Forward piston of a small air gripper: it pushes two finger rollers to shut the jaws. 1,000 a year. Distances run forward from its rear face.

- It slides 1.6 mm in a 16 mm bore, which opens at 10 mm into a slot 8 mm wide and 30.6 long. It is fitted from the slot's side.
- A 5.96 mm rod slides through its centre.
- Lip seals, 13 x 16 x 2.1 on the bore and 6 x 9 x 2.1 on the rod, face the air at the rear.
- The rollers, 4.4 mm in diameter and 3.8 long, touch it in a plane at 14.2 mm, between 12.1 and 13.0 mm each side of the axis.
- Within 6.5 mm of the axis the fingers dip up to 1.4 mm behind that plane.
- Air at 0.6 MPa puts 52 N on each roller.

The rollers run outside the bore, so the piston needs a head wider than its skirt. It ends in a yoke 27.6 mm wide, 3 mm long and 7.7 thick, which runs in the slot with 0.3 mm of play.

Each arm bends under 52 N about 5 mm outside the skirt: 260 N mm on a section of 7.7 x 3 mm is 23 MPa. The line contact is harder on it: with 3.2 mm of line and a joint modulus of 59,000 MPa, √(52 × 59,000 / (π × 3.2 × 2.2)) = 372 MPa. That leaves little margin in 6061, so the piece is 7075-T6, hard anodised.

Skirt, grooves and the 6 mm bore are turned in one chucking; dish and yoke flats follow. Both seals sit at the same station, with 2 mm of metal between their grooves. A dish 2 mm deep in the front clears the fingers. The skirt is 15.9 mm, with an 11 mm waist.

CAD program (build123d, mm):

```python
"""Piston A."""

from math import cos, radians, sin
from build123d import *

EDGE = 0.3
BORE = 16
PIVOT_Z = 40.7
OPEN = 15
SIDE_ROLLER_AT = (-2, 4.8)
SIDE_ROLLER_D = 4.4
PISTON_D, SEAL_ROOT, SEAL_GROOVE_W = 15.9, 13, 2.5  # grooves for miniature pneumatic U-cups of 1.5 section
STEM_BORE = 6
STEM_D = 5.96
PISTON_B_FRONT = 20.4
BUMPER_T = 1.5
BUMPER_SEAT = 0.8
A_SEAL_Z, ROD_SEAL_Z, ROD_GROOVE_D = 1.2, 1.2, 9
WAIST_D, WAIST_Z, WAIST_L = 11, 4.7, 3
DISH_D, DISH_FLOOR_D, DISH_DEPTH = 15.2, 11.2, 2
YOKE_D, YOKE_T, YOKE_L, YOKE_FLAT = 27.6, 7.7, 3, 3.3  # its ends lie open in the slot


def yoke_station(angle):
    """The distance from the rear face of the gripper's body, not the piston's, at which the side rollers touch piston A."""
    x, y = SIDE_ROLLER_AT
    return PIVOT_Z + x * cos(radians(angle)) - y * sin(radians(angle)) - SIDE_ROLLER_D / 2


PISTON_A_REAR = PISTON_B_FRONT - BUMPER_SEAT + BUMPER_T
PISTON_A_L = round(yoke_station(OPEN) - PISTON_A_REAR, 2)
HANGING = (Align.CENTER, Align.CENTER, Align.MAX)


def half_section(*corners):
    """The half section of a round piece, from (diameter, z) corners."""
    with BuildSketch(Plane.XZ) as section:
        Polygon(*[(d / 2, z) for d, z in corners], align=None)
    return section.sketch


def groove(inner, outer, z, width):
    """Cuts a square groove between two diameters."""
    revolve(half_section((inner, z), (outer, z), (outer, z + width), (inner, z + width)), Axis.Z, mode=Mode.SUBTRACT)


yoke = PISTON_A_L - YOKE_L
floor = PISTON_A_L - DISH_DEPTH
with BuildPart() as piston:
    # Skirt and yoke; the dish clears the fingers' forks
    revolve(half_section((STEM_BORE, EDGE), (STEM_BORE + 2 * EDGE, 0), (PISTON_D - 2 * EDGE, 0), (PISTON_D, EDGE),
                         (PISTON_D, yoke), (YOKE_D, yoke), (YOKE_D, PISTON_A_L), (DISH_D, PISTON_A_L),
                         (DISH_FLOOR_D, floor), (STEM_BORE, floor)), Axis.Z)
    groove(SEAL_ROOT, BORE, A_SEAL_Z, SEAL_GROOVE_W)
    groove(WAIST_D, BORE, WAIST_Z, WAIST_L)
    groove(STEM_D, ROD_GROOVE_D, ROD_SEAL_Z, SEAL_GROOVE_W)
    # Two flats leave a yoke that runs in the body's slot
    with Locations([(s * (YOKE_T + YOKE_D) / 2, 0, PISTON_A_L) for s in (1, -1)]):
        Box(YOKE_D, YOKE_D, YOKE_FLAT, align=HANGING, mode=Mode.SUBTRACT)

result = piston.part
```
